Hot charge air at 0.8 bar passes from a compressor housing into a cooler tank, and the flat joint between them must not leak. Both faces are machined aluminium; keep within 92 x 168 mm with 6 mm corners.

Taking the middle of the front edge as datum, the tank's opening runs from 18 to 86 mm back and is 122 mm wide, with 6 mm corners. The housing's is 155 mm wide, but leaves bosses of 11 mm radius round the screws. Four M8 screws stand 9.5 and 80 mm back, 75.5 to either side. Round each screw a steel ring, 14 mm outside and 1.2 thick, carries the clamping force, so the faces always end up 1.2 mm apart.

The air carries some oil mist. Temperatures run from -30 to 120 °C. The cooler comes off for service. 4,000 a year, plus spares.

Since the rings fix the gap at 1.2 mm, the seal's own thickness sets its squeeze. I take 1.5 mm sheet: (1.5 - 1.2)/1.5 = 20%, enough to press on both faces without crushing the rubber, however hard the screws are tightened.

FKM stands the heat and the oil mist, but common grades go stiff near -20 °C and may leak at -30 °C. The sheet must therefore be a low-temperature grade, with a TR10 of -30 °C or lower. The part is flat, so it is stamped from sheet in one stroke.

The outline fills the room given, and the opening follows the tank's. Where the rubber bridges the housing's wider opening, air pressure holds it against the tank. Behind the opening the land is 6 mm wide. Holes of 14.2 mm let the steel rings drop in with 0.1 mm round them. Beside the holes only 1.4 mm of rubber is left at the outer edge, but that strip lies outside the sealing path, which runs round the inner side of each hole on 3.9 mm of the housing's boss.

The part in OpenSCAD (millimetres):

```openscad
// Gasket. x runs back and y across; the middle of the front edge is at x = 9, y = 0.

$fn = 96;

FRONT_X = 9;
CHEST_X = 101;
CHEST_W = 168;
MOUTH_X = [27, 95];
MOUTH_W = 122;
CORNER_R = 6;
TANK_SCREWS = [for (x = [18.5, 89], y = [-75.5, 75.5]) [x, y]];
GASKET_T = 1.5;
GASKET_STOP = [8.1, 14, 1.2];
GASKET_HOLE = GASKET_STOP[1] + 0.2;

module rounded_rect(size, r) {
    offset(r) offset(delta = -r) square(size, center = true);
}

module tank_mouth() {
    translate([(MOUTH_X[0] + MOUTH_X[1]) / 2, 0])
        rounded_rect([MOUTH_X[1] - MOUTH_X[0], MOUTH_W], CORNER_R);
}

module screw_holes() {
    for (p = TANK_SCREWS)
        translate(p) circle(d = GASKET_HOLE);
}

module gasket() {
    linear_extrude(GASKET_T)
        difference() {
            translate([(FRONT_X + CHEST_X) / 2, 0])
                rounded_rect([CHEST_X - FRONT_X, CHEST_W], CORNER_R);
            tank_mouth();
            screw_holes();
        }
}

gasket();
```
